The vertical axis of a robot has its motor beside the ball screw, joined by a short toothed belt. The mount holds the motor and sets the belt's tension.

Datum: ball screw axis on the bearing plate's top face; x right, y rear.
- Bearing plate: M4 threads at (−56, 17.5) and (−25, 17.5); rear edge at y 30.5.
- Motor, 1.1 kg, hangs below with its flange level with the plate's top. Axis at (−21.5, 62.4), flange 60 mm square, 4.5 mm holes on a 50 mm square, pilot 36 mm.
- Centre distance adjustable by at least ±1.2 mm.
- Belt pull 150 N, 16 mm above the plate.
- Keep clear: bearing retainer, x ±13, y ±19; hexagon post, 5.5 mm across flats, at (−41, 26).
- Hood's inner faces: x −97.5 and 15.5, y 94.
- Annual quantity 800.

Since flange and bearing plate are level, a flat plate laid over both is enough. The motor is screwed up into it from below, so its four M4 threads are in the plate itself. Steel 4 mm thick gives them one diameter of engagement, which aluminium would hold less well.

Two slots let the plate shift ±1.5 mm fore and aft. The belt runs 19° off that line, so the centre distance changes by ±1.4 mm. Two M4 screws at about 3.5 kN each hold 3,500 × 0.15 = 525 N apiece by friction. The belt's line passes to the right of both, 47 mm from the left screw, and the screws are 31 mm apart. So the right one carries the most, about 150 × 47 / 31 = 230 N, and still holds 2.3 times over.

The belt bends the plate where it leaves its support: 150 × 16 = 2,400 N mm on at least 40 mm of width, or 22 MPa. A third, 9 mm wide slot passes the hexagon post. The front part ends 3 mm from the retainer, and the pilot hole is 36.3 mm. The outline is laser-cut, the threads are made in a jig, and the plate is zinc plated.

CAD program (CadQuery, mm):

```python
"""Motor mount. Shifts on two slots to tension the Z belt.

The ball screw's axis is at SCREW_AT, not at the origin; z = 0 is the bearing plate's top face.
"""

import math
import cadquery as cq

CLEARANCE = {3: 3.4, 4: 4.5, 5: 5.5, 8: 9}
MOTOR_W = 60
MOTOR_PILOT = 36
MOTOR_HOLES = [(x, y) for x in (-25, 25) for y in (-25, 25)]
HOOD_SCREW_Y = 145.5
SCREW_AT = (41, 119.5)
Z_BELT_CENTRES = 66
Z_BELT_ANGLE = 19
Z_MOTOR_AT = (SCREW_AT[0] - Z_BELT_CENTRES * math.sin(math.radians(Z_BELT_ANGLE)), SCREW_AT[1] + Z_BELT_CENTRES * math.cos(math.radians(Z_BELT_ANGLE)))
MOUNT_T, MOUNT_SCREWS, MOUNT_TAKE_UP = 4, [(-15, 137), (16, 137)], 3


def plate(corners, thickness):
    """A plate on z = 0 through corners (u, v, radius)."""
    body = cq.Workplane("XY").polyline([c[:2] for c in corners]).close().extrude(thickness)
    for u, v, radius in corners:
        body = body.edges(cq.selectors.NearestToPointSelector((u, v, thickness / 2))).fillet(radius)
    return body


(x, y), half, (left, front), (right, _) = Z_MOTOR_AT, MOTOR_W / 2, *MOUNT_SCREWS
result = (
    plate([(left - 9, front - 10, 3), (right + 9, front - 10, 3), (right + 9, y - half - 2, 2), (x + half, y - half - 2, 3), (x + half, y + half, 3), (x - half, y + half, 3), (left - 9, y - half, 3)], MOUNT_T)
    .faces(">Z").workplane(origin=(0, 0, MOUNT_T))
    .pushPoints([(0, HOOD_SCREW_Y - 2)]).slot2D(2 * MOUNT_TAKE_UP + 1 + 9, 9, 90)
    .pushPoints(MOUNT_SCREWS).slot2D(MOUNT_TAKE_UP + CLEARANCE[4], CLEARANCE[4], 90)
    .pushPoints([Z_MOTOR_AT]).circle(MOTOR_PILOT / 2 + 0.15)
    .pushPoints([(x + u, y + v) for u, v in MOTOR_HOLES]).circle(4 / 2)
    .cutThruAll()
)
```
